What has to be gripped is a 28.58 mm tube, copper or PEX, pushed in by hand and then pulled by water pressure with up to 1330 N. Your piece does the gripping, in a 40 mm bore.

Take its outer face, towards the mouth, as zero; depths count inward. A plastic ring bears on that face from 34.4 to 39.7 mm diameter. Behind it, another offers a flat land from 36.5 to 39.7 mm, then a 45° cone down to 28.9 mm at a depth of about 4 mm. The two clamp your piece between them.

For release, a sleeve with a nose of 28.9 to 29.9 mm diameter moves from 1.6 to 3.1 mm deep. It must lift the grip off the tube, and the grip must recover afterwards. Damp, up to 80 °C. Each valve has two: 200,000 a year.

The grip must yield to a tube going in and bite when it is pulled back, so I use a ring of slanted spring teeth. Hard 301 stainless strip, 0.25 mm thick, resists the damp and springs back; a progressive die cuts, bends and blanks it.

The flat rim runs from 36.8 to 39.7 mm, inside the clamped width. Twenty teeth share the pull, 1330 / 20 = 67 N each. They slant inward at 40°, with a blade 4.5 mm long, so a pull drags them upright and drives their edges in. The tips stand 0.34 mm a side inside the tube's surface.

Each tooth tapers from 4.2 to 2 mm, so that it bends evenly along its length. The bend radius is 1 mm, four thicknesses, to avoid cracks in hard strip. I estimate about 10 N of spring force per tooth. Holding depends on the edges biting, so hard copper and PEX both need a pull-out test.

The part in FreeCAD (millimetres):

```python
"""Grab ring. The face of its rim toward the mouth is z = 0."""

import math

import FreeCAD as App
import Part
from FreeCAD import Vector

EDGE = 0.2
SOCKET_D = 42
NOSE_WALL = 1
SOCKET_BORE = SOCKET_D - 2 * NOSE_WALL
RING_D = SOCKET_BORE - 0.3  # the socket's bore centres the grab ring and the two plastic rings that clamp it
GRAB_T = 0.25
RIM_BORE = 36.8
TEETH, TOOTH_W, TOOTH_TIP_W, TOOTH_SHANK = 20, 4.2, 2, 0.3  # tapered beyond the shank, so that they bend evenly
TOOTH_ROOT_R, TOOTH_BEND_R, TOOTH_ANGLE, TOOTH_L = 18.2, 1, 40, 4.5  # a tube spreads each tip 0.34, with about 10 N
TOOTH_FLANK = [(0, TOOTH_W / 2), (-TOOTH_SHANK, TOOTH_W / 2), (-TOOTH_L, TOOTH_TIP_W / 2)]


def bend(r, angle):
    """Point (x, z) of the bend with radius r, at an angle from the root."""
    a = math.radians(angle)
    return Vector(TOOTH_ROOT_R - r * math.sin(a), 0, GRAB_T + TOOTH_BEND_R - r * math.cos(a))


# root and bend
outer = [bend(TOOTH_BEND_R + GRAB_T, a) for a in (0, TOOTH_ANGLE / 2, TOOTH_ANGLE)]
inner = [bend(TOOTH_BEND_R, a) for a in (TOOTH_ANGLE, TOOTH_ANGLE / 2, 0)]
rim_bottom = Vector(RIM_BORE / 2 + EDGE, 0, 0)
rim_top = Vector(RIM_BORE / 2 + EDGE, 0, GRAB_T)
profile = Part.Wire([
    Part.LineSegment(rim_bottom, outer[0]).toShape(),
    Part.Arc(*outer).toShape(),
    Part.LineSegment(outer[-1], inner[0]).toShape(),
    Part.Arc(*inner).toShape(),
    Part.LineSegment(inner[-1], rim_top).toShape(),
    Part.LineSegment(rim_top, rim_bottom).toShape(),
])
root = Part.Face(profile).extrude(Vector(0, TOOTH_W, 0))
root.translate(Vector(0, -TOOTH_W / 2, 0))

outline = [Vector(x, y, 0) for x, y in TOOTH_FLANK + [(x, -y) for x, y in TOOTH_FLANK[::-1]]]
blade = Part.Face(Part.makePolygon(outline + outline[:1])).extrude(Vector(0, 0, GRAB_T))
blade.Placement = App.Placement(outer[-1], App.Rotation(Vector(0, 1, 0), TOOTH_ANGLE))
tooth = root.fuse(blade)

ring = Part.makeCylinder(RING_D / 2, GRAB_T).cut(Part.makeCylinder(RIM_BORE / 2, GRAB_T))
teeth = [tooth.rotated(Vector(0, 0, 0), Vector(0, 0, 1), i * 360 / TEETH) for i in range(TEETH)]

result = ring.multiFuse(teeth).removeSplitter()
Part.show(result)
```
